Background: in three joints of a robot a servo drives a toothed belt. It sits in an opening of a 3 mm frame sheet and must be shifted to tension the belt, then stay put. This part connects servo and frame.

Datum: the servo's output axis; the belt pulls along y.

- Servo face: M2.5 threads, 6 mm deep, at x = -31.25 and 8, y = ±11. Its 20.5 mm output stands 2 mm proud and carries a pulley hub of the same diameter.
- Frame opening: x = -36 to 12, y = ±17.25.
- Frame fixings: M4 studs of hexagonal spacers, 7 mm across flats, at (-44, 0) and (24, 0).
- Travel: 5 mm along y.
- Load: the servo's reaction, up to 3.25 N m when the joint's clutch slips. A bridge on the spacers takes the belt's pull.
- 900 a year.

Tensioning sets the shape. Two 4.5 mm slots, 5 mm longer than wide and parallel to the belt's pull, let the plate slide under the spacers, which then clamp it. At about 2 kN and a friction of 0.15, each holds 300 N against the servo's reaction of 3,250/68 = 48 N.

The plate is 82 x 44 mm. With the servo at either end of its travel, the edges still overlap the frame's opening by 2.2 mm, so the plate always lies flat on the sheet.

A central hole of 21.2 mm leaves the turning hub 0.35 mm all round. The servo's four holes are 2.7 mm, close on M2.5 screws, so that the servo can't shift on the plate.

It is flat, so I cut it by laser from 3.04 mm aluminium and drill what needs drilling. That thickness lets an 8 mm screw enter the servo by 5 mm, short of the threads' bottom.

The part in CadQuery (millimetres):

```python
"""Servo plate."""

import cadquery as cq

MEDIUM = 3.04
CLEAR = {2: 2.4, 2.5: 2.9, 3: 3.4, 4: 4.5, 5: 5.5, 6: 6.6, 8: 9}
SERVO_PLATE_W, SERVO_PLATE_SCREWS, SERVO_SLIDE = 44, [(-44, 0), (24, 0)], 5  # the servo slides in slots to tension its belt
MIDDLE = (28.5, 11.25, 35.25, 34, 20.5, 38, 16, 2)


def servo_face_holes(servo):
    width, nose, tail = servo[:3]
    return [(x, side * (width / 2 - 3.25)) for x in (4 - tail, nose - 3.25) for side in (-1, 1)]


(tail, _), (nose, _) = SERVO_PLATE_SCREWS
result = (
    cq.Workplane("XY")
    .moveTo((tail + nose) / 2, 0)
    .rect(nose - tail + 14, SERVO_PLATE_W)
    .extrude(MEDIUM)
    .edges("|Z")
    .fillet(5)
    .pushPoints(SERVO_PLATE_SCREWS)
    .slot2D(SERVO_SLIDE + CLEAR[4], CLEAR[4], 90)
    .cutBlind(MEDIUM)
    .pushPoints([(0, 0)])
    .circle((MIDDLE[4] + 0.7) / 2)
    .cutBlind(MEDIUM)
    .pushPoints(servo_face_holes(MIDDLE))
    .circle((CLEAR[2.5] - 0.2) / 2)
    .cutBlind(MEDIUM)
)
```
